Inside a stage light, three small stepper motors each turn a flat disc or arm. Each needs a part that joins it to the motor's plain 5 mm shaft; 6,000 a year in all.

1. The discs are 1.5 mm sheet with two M3 clearance holes, 6 mm either side of the shaft. Screws come from the disc's far side and reach up to 5.1 mm beyond the clamped sheet.
2. On the tightest motor there are 7.5 mm between the disc and the motor's raised pilot.
3. A magnet in the disc begins 13 mm from the shaft's axis.
4. The motor gives 0.05 Nm. The angle must be adjustable at assembly, then stay put.
5. Discs must run flat, since they turn close to other parts.

A plain round hub does this. It is turned from 6061 aluminium bar, so the bore and the face that carries the disc are cut in one chucking and stand square; then it is cross-drilled, tapped and tumbled.

It is 7 mm long, which leaves 0.5 mm to the motor, and 18 mm across, well inside the magnet. Two M3 threads run right through at a 6 mm radius, so screws of either length fit.

One M3 set screw at mid-length grips the shaft at any angle. The wall there is 6.5 mm, enough to sink a 4 mm screw completely. It stands at right angles to the two disc screws, so the threads do not meet. The motor's torque is 50 / 2.5 = 20 N at the shaft's surface, which a tight set screw holds.

CAD program (FreeCAD, mm):

```python
"""Hub."""

import FreeCAD as App
import Part
from FreeCAD import Vector

MOTOR_SHAFT = 5
HUB_D, HUB_LENGTH, HUB_HOLES = 18, 7, [(0, 6), (0, -6)]

hub = Part.makeCylinder(HUB_D / 2, HUB_LENGTH)
rims = [e for e in hub.Edges if isinstance(e.Curve, Part.Circle)]
hub = hub.makeChamfer(0.3, rims)
hub = hub.cut(Part.makeCylinder(MOTOR_SHAFT / 2, HUB_LENGTH))

for x, y in HUB_HOLES:
    hub = hub.cut(Part.makeCylinder(3 / 2, HUB_LENGTH, Vector(x, y, 0)))

HUB_SET = Part.makeCylinder(
    3 / 2, HUB_D, Vector(0, 0, HUB_LENGTH / 2), Vector(1, 0, 0)
)
hub = hub.cut(HUB_SET)

result = hub
Part.show(result)
```
